Design the stalk that carries a bicycle's handlebar stem and sets its height inside the fork's steerer.

- Datum: the handlebar's height on the steering axis, upward positive.
- Stem head: a socket of 22.225 mm bore, open at the bottom at -16 mm, with its floor at +11 mm.
- Steerer: 22.25 mm bore, top edge at -114 mm. The stalk must slide in it, and must still have 65 mm inside, on its centre line, after being raised 10 mm.
- An M8 bolt runs down the middle and draws up a 22.15 mm round wedge, whose face is slanted 60 degrees from square. The stalk's foot must match it.
- Load: 250 N down at one end of the handlebar, 288 mm to the side.
- Rain and sweat, in plain sight.
- Needed: 50,000 a year.

The length adds up from the interfaces: 11 mm to the socket's floor, 114 mm to the steerer, 10 mm of lift and 65 mm of hold make 200 mm.

The load bends the stalk where it leaves the steerer by 250 x 288 = 72 Nm. A tube of 22.15 mm outside and 18.2 mm inside has a section modulus of 578 mm3, so it sees 125 MPa. S355 yields at 355, and the bore leaves ample room for the M8 bolt.

It is sawn from stock 22.225 x 2 mm tube. That size is only 0.025 mm under the steerer's bore, so the outside is ground to 22.15 mm to leave room for chrome and sliding. The foot is sawn at 60 degrees from square, which gives the wedge a long face to climb, 38 mm measured along the tube. The top stays square and is brazed into the stem head.

A plain stalk would not show how far it may be raised, and a rider who draws it up more than 10 mm leaves less than the needed 65 mm in the steerer, where it can work loose or break out. So it has a lasting line all round, 1 mm wide, whose lower edge is the least insertion, 11 + 114 + 10 = 135 mm below its top. The line begins to show just before the hold runs short, and the words MIN INSERTION stand right above it. Line and words are etched only 0.05 mm deep, before chroming, because the stalk bends most there when it is fully raised. At 22.05 mm across the line the section modulus is 561 mm3, and the stress 128 MPa instead of 125.

The model, in CadQuery:

```python
"""Quill. z points up the steering axis from the middle of the slanted foot, 189 mm below the handlebar's height."""

from math import radians, tan
import cadquery as cq

QUILL_D = 22.15
QUILL_STOCK = 22.225
QUILL_WALL = 2
QUILL_LENGTH = 200
WEDGE_ANGLE = 60
MARK_HEIGHT = 65  # least hold in the steerer, from the middle of the foot
MARK_W = 1
MARK_DEPTH = 0.05

bore_d = QUILL_STOCK - 2 * QUILL_WALL
wedge_z = QUILL_D * tan(radians(WEDGE_ANGLE))

wedge = (
    cq.Workplane("XZ")
    .polyline([(-QUILL_D, -wedge_z), (QUILL_D, -wedge_z), (QUILL_D, wedge_z)])
    .close()
    .extrude(QUILL_D, both=True)
)

# The etched line of least insertion; the words above it are not modelled
mark = (
    cq.Workplane("XY", origin=(0, 0, MARK_HEIGHT))
    .circle(QUILL_D / 2 + 1)
    .circle(QUILL_D / 2 - MARK_DEPTH)
    .extrude(MARK_W)
)

result = (
    cq.Workplane("XY", origin=(0, 0, -20))
    .circle(QUILL_D / 2)
    .circle(bore_d / 2)
    .extrude(QUILL_LENGTH + 20)
    .cut(wedge)
    .cut(mark)
)
```
